Two of the robot's hull lids end on a cross ledge, one at the step wall and one at the nose. Please design one ledge for both places; we need 60 a year.

It spans the hull between side plates 328 mm apart and is welded to them and to the wall behind it. At the nose the lid slopes 21.5 degrees, so ledge and wall meet only along a line there. The top face lies flush with the side plates.

Measured from the edge at the wall:

- three M4 lid screws at 7.5 mm, one in the middle and one 156 mm to each side, each with an 8 mm spacer; they reach 5 to 6 mm into the ledge;
- a foam seal 4 mm wide that starts at 14 mm.

Rain gets as far as the screws and must not get past them into the hull.

A straight bar does this job, so the ledge is sawn from 18 x 12 mm 6061 flat, 328 mm long, and tapped. The width follows from the top face: the spacers cover 3.5 to 11.5 mm from the wall and the seal covers 14 to 18 mm, where the bar ends.

The 12 mm height keeps the holes blind. The M4 threads are 8 mm deep, enough for screws that reach 6 mm, and the core holes go down about 10 mm, with the drill's point 1 mm deeper. About 0.9 mm of metal stays closed under them, so water that creeps down a screw outside the seal cannot drip into the hull.

The square bar has a clean edge to weld along, also at the nose, where it meets the wall at a slant. The hole pattern is symmetrical about the middle, so the same bar turned round serves at both ends.

The part in build123d (millimetres):

```python
"""Lid ledge."""

from build123d import *

DOWN = (0, -1, 0)
PITCH = {3: 0.5, 4: 0.7, 5: 0.8, 6: 1, 8: 1.25, 10: 1.5, 12: 1.75, 16: 2}  # ISO 261 coarse threads
HULL_HALF = 170
HULL_T = 6
SIDE_IN = HULL_HALF - HULL_T
LID_SCREWS = (-156, 0, 156)
LEDGE_W, LEDGE_H, LEDGE_SCREW = 18, 12, 7.5  # the bar's width and height, and its screws' distance from the wall


def block(x, y, z, mode=Mode.ADD):
    with Locations((min(x), min(y), min(z))):
        Box(abs(x[1] - x[0]), abs(y[1] - y[0]), abs(z[1] - z[0]), align=Align.MIN, mode=mode)


def drill(points, way, d, depth, mouth=0):
    """Holes from points along way; mouth is the diameter of a 90 degree countersink or lead-in."""
    with Locations(*[Plane(origin=p, z_dir=way) for p in points]):
        Cylinder(d / 2, depth, align=(Align.CENTER, Align.CENTER, Align.MIN), mode=Mode.SUBTRACT)
        if mouth:
            Cone(mouth / 2, d / 2, (mouth - d) / 2, align=(Align.CENTER, Align.CENTER, Align.MIN), mode=Mode.SUBTRACT)


def tap(points, way, m, depth):
    """Blind threads, with the core hole three pitches deeper."""
    drill(points, way, m, depth)
    drill(points, way, round(m - PITCH[m] + 0.01, 1), depth + 3 * PITCH[m])


def lid_screws(*places):
    return [(x, z) for x in places for z in LID_SCREWS]


with BuildPart() as ledge:
    block((0, LEDGE_W), (-LEDGE_H, 0), (-SIDE_IN, SIDE_IN))
    tap([(x, 0, z) for x, z in lid_screws(LEDGE_SCREW)], DOWN, 4, 8)

result = ledge.part
```
